A racing kart has a radiator beside the seat, and on our 1/15 model it will hide the radio receiver. Real ones are roughly 210 by 380 mm.

Datum: the middle of the front face; u runs across, v upward along the face, depth backward. The receiver is an 18 × 11.6 × 0.8 mm board centred at v = 2.5, with its back at a depth of 2.8 mm. Parts on its front stand 1.2 mm proud. Its sockets reach a depth of 6.4 mm, and plugs go in from behind.

A strap across the back holds the board. It needs M1.6 × 6 screws at v = ±13.3, and seats at a depth of 6.2 mm. The carrying bracket meets the seat side at u = −9.4, with M1.6 screws at v = 10.85 and −1.75, 1.65 mm deep, entering 3.5 mm. The load is a few grams and the usual knocks. We build 200 a year.

At 1/15 the real thing comes to about 14 × 25 mm, and the receiver fits inside that. So I draw an open-backed box, 14.3 × 25 × 5.6 mm, with 0.8 mm walls. It leaves 0.55 mm each side of the board, and the front wall is where the board's tallest parts come to rest. On the seat side the tips of the bracket's screws come 0.45 mm through the wall, which leaves the board only 0.1 mm there. So push the board away from the lugs while the strap is tightened, before those screws go in.

Eight slots, 0.7 mm wide, make the face read as a radiator core. The open back lets the plugs in.

The box walls are too thin for screws. An ear at each end, 3.4 mm wide and 6.2 mm deep, takes the strap's screws in 1.3 mm holes. Two lugs reach out to the bracket, and slope back into the side wall, so that each screw has about 3 mm of plastic.

I print it in PLA with the slotted face on the bed. The visible face comes out flat, and ears, lugs and walls all rise from the bed without support.

The part in FreeCAD (millimetres):

```python
"""Radiator. A slotted box, open at the back, with an ear at each end and two lugs toward the seat."""

import FreeCAD as App
import Part
from FreeCAD import Vector

PILOT_D = 1.3
EYE_D = 3.4
RADIATOR_SIZE, RADIATOR_WALL = (14.3, 25, 5.6), 0.8
SLOTS, SLOT_PITCH, SLOT_SIZE = 8, 1.65, (0.7, 22.8)
EAR_V, EAR_L = 13.3, 6.2
RADIATOR_LUG_U, RADIATOR_LUG_V, RADIATOR_LUG = -9.4, (10.85, -1.75), 3.3
X = Vector(1, 0, 0)
Z = Vector(0, 0, 1)
SIDES = (1, -1)                     # upper, lower


width, length, depth = RADIATOR_SIZE
ears = [Vector(0, s * EAR_V, 0) for s in SIDES]

body = Part.makeBox(width, length, depth, Vector(-width / 2, -length / 2, -depth))
body = body.makeFillet(0.4, [e for e in body.Edges if e.BoundBox.ZLength > depth / 2])

# A round-ended bar from ear to ear
r = EYE_D / 2
bar = Part.Wire([
    Part.LineSegment(Vector(r, -EAR_V, 0), Vector(r, EAR_V, 0)).toShape(),
    Part.Arc(Vector(r, EAR_V, 0), Vector(0, EAR_V + r, 0), Vector(-r, EAR_V, 0)).toShape(),
    Part.LineSegment(Vector(-r, EAR_V, 0), Vector(-r, -EAR_V, 0)).toShape(),
    Part.Arc(Vector(-r, -EAR_V, 0), Vector(0, -EAR_V - r, 0), Vector(r, -EAR_V, 0)).toShape(),
])
added = [Part.Face(bar).extrude(Vector(0, 0, -EAR_L))]
removed = []

for v in RADIATOR_LUG_V:
    y = v - RADIATOR_LUG / 2
    outline = Part.makePolygon([
        Vector(0.5 - width / 2, y, 0),
        Vector(RADIATOR_LUG_U, y, 0),
        Vector(RADIATOR_LUG_U, y, -RADIATOR_LUG),
        Vector(0.5 - width / 2, y, -depth),
        Vector(0.5 - width / 2, y, 0),
    ])
    added.append(Part.Face(outline).extrude(Vector(0, RADIATOR_LUG, 0)))
    removed.append(Part.makeCylinder(PILOT_D / 2, -RADIATOR_LUG_U, Vector(RADIATOR_LUG_U, v, -RADIATOR_LUG / 2), X))

removed.append(Part.makeBox(
    width - 2 * RADIATOR_WALL, length - 2 * RADIATOR_WALL, EAR_L,
    Vector(RADIATOR_WALL - width / 2, RADIATOR_WALL - length / 2, -RADIATOR_WALL - EAR_L)))

slot_width, slot_length = SLOT_SIZE
for i in range(SLOTS):
    x = (i - (SLOTS - 1) / 2) * SLOT_PITCH
    # runs on into the hollow
    removed.append(Part.makeBox(
        slot_width, slot_length, 2 * RADIATOR_WALL,
        Vector(x - slot_width / 2, -slot_length / 2, -1.5 * RADIATOR_WALL)))

for ear in ears:
    removed.append(Part.makeCylinder(PILOT_D / 2, EAR_L, ear, -Z))

radiator = body.multiFuse(added).removeSplitter()
for tool in removed:
    radiator = radiator.cut(tool)

result = radiator.removeSplitter()
Part.show(result)
```
